When a tool's adapter plate is bolted to a robot's flange, it must land on the flange's axis every time. Both faces have a round recess of 63 mm: 7 mm deep in the steel flange and 6 mm deep in the aluminium adapter. This part sits in both and lines them up. A separate 8 mm dowel sets the angle, and six M8 screws carry all loads by clamping the faces together, so the part must never hold the faces apart. It has to go in and out by hand when tools are changed in a workshop. 1,200 a year are needed.

The recesses together are 13 mm deep. The ring is 12.5 mm long, so 0.5 mm stays free and the screws close the faces fully. Made to the full depth, it could keep them apart on a bad pairing.

Its outside is 62.95 mm, 0.05 mm under the recess. That is close enough to centre a tool and loose enough for fingers. Chamfers of 0.5 mm on the edges start it into either side.

It carries no working load, so aluminium 6061-T6 is ample, and it is softer than the steel flange if someone forces it in askew. The 50 mm bore leaves a 6.5 mm wall that keeps its round shape when handled. It also gives a finger something to pull on, and lets the ring be turned from tube with little waste.

CAD program (CadQuery, mm):

```python
"""Centring ring."""

import cadquery as cq

LEAD = 0.5  # lead-in chamfer
SLIP = 0.05  # off a spigot
TOOL_RECESS = 63

bore = 50
outer = TOOL_RECESS - SLIP
start, end = 0, 12.5

result = (
    cq.Workplane("XY", origin=(0, 0, start))
    .circle(outer / 2)
    .circle(bore / 2)
    .extrude(end - start)
    .faces("|Z")
    .edges()
    .chamfer(LEAD)
)
```
